A small lever locks a duct into its coupler. It needs a spring that keeps it shut, and also keeps it open once a finger has lifted it.

- A fixed pin, 2.5 mm in diameter, stands 26 mm above the lever's pivot, parallel to it.
- The lever has a V-notch 7 mm from its pivot, 0.6 mm wide at the bottom and 10.6 mm long. Shut, the notch lies 25° outboard of the line from pivot to pin. The lever swings it 40° inboard.
- Torque on the lever: at least 25 N·mm at both ends of travel. A finger 10 mm from the pivot must never need more than 30 N.
- Free room round the pin: 3 mm above, 6 mm outboard, 7 mm inboard; 24 mm between cheeks. From 4.5 mm inboard, a stop rib on each cheek narrows this to 17.5 mm.
- Indoor air, 0 to 60 °C, no maintenance.
- Yearly need: 240,000.

The notch crosses the line between pin and pivot, so one compression spring can serve both positions. The distance from pin to notch is 19.9 mm shut, 19.0 mm on centre and 19.3 mm open.

A coil would need guiding at both ends. A bowed strip of 301 stainless, 0.25 x 10 mm, hooks onto the pin with a 240-degree eye and rests its tip in the notch. Sheared and formed on a multi-slide, it needs no second operation.

The bow stands 5 mm inboard, which gives about 5.5 N/mm. Its two corners are formed 13 degrees more open than they sit when fitted, which preloads it by about 2.2 mm, or 12 N. Shut, that acts on a 3.9 mm arm: 47 N·mm, or about 5 N at the finger. Open, about 15 N on 2.4 mm gives 37 N·mm.

On centre, 17 N x 5 mm bends the strip to about 820 MPa, which calls for hard-rolled strip. Inside bend radii are 1.2 mm, about five thicknesses.

The model, in OpenSCAD:

```openscad
// Grip spring. A bow, squeezed between the fixed pin and the lever's notch: it holds the lever shut, or past centre open.
//
// Drawn as fitted with the lever shut, not in its free form. The origin is on the pin's axis, x points to the notch and y inboard.

$fn = 96;

PIN_HOLE = 2.6;
PIN_Y = 68;
PIN_Z = 13;
NOTCH_R = 7;
NOTCH_ANGLE = 25;

// grip spring
STRIP = 0.25;
SPRING_WIDE = 10;
SPRING_R = 1.2;
SPRING_BOW = 5;
SPRING_TIP = 3.8;
EYE_TURN = 240;
EYE_TAIL = 0.5;
NOTCH = [PIN_Y + NOTCH_R * sin(NOTCH_ANGLE), NOTCH_R * cos(NOTCH_ANGLE) - PIN_Z];
SPRING_LONG = norm([PIN_Y, PIN_Z] - NOTCH);
EYE_R = (PIN_HOLE + STRIP) / 2;

// Points on an arc, from angle a to angle b.
function arc(centre, radius, a, b) =
    let (steps = ceil($fn * abs(b - a) / 360))
    [for (i = [0:steps])
        let (t = a + (b - a) * i / steps)
        centre + radius * [cos(t), sin(t)]];

// A line along the grip spring's strip, from its tip on the x axis to its eye round the origin.
// It runs at d from the strip's middle, to the right as seen from the tip.
function spring_line(d) =
    let (
        foot = SPRING_LONG - SPRING_TIP,
        r = SPRING_R + STRIP / 2,
        end = -EYE_TURN,
        eye = arc([0, 0], EYE_R - d, 0, end)
    )
    concat(
        [[SPRING_LONG, d]],
        arc([foot + r, r], r - d, 270, 180),
        arc([foot - r, SPRING_BOW - r], r + d, 0, 90),
        arc([EYE_R + r, SPRING_BOW - r], r + d, 90, 180),
        eye,
        [eye[len(eye) - 1] + EYE_TAIL * [sin(end), -cos(end)]]
    );

function reversed(points) = [for (i = [len(points) - 1:-1:0]) points[i]];

module spring() {
    linear_extrude(SPRING_WIDE, center = true)
        polygon(concat(spring_line(STRIP / 2), reversed(spring_line(-STRIP / 2))));
}

spring();
```
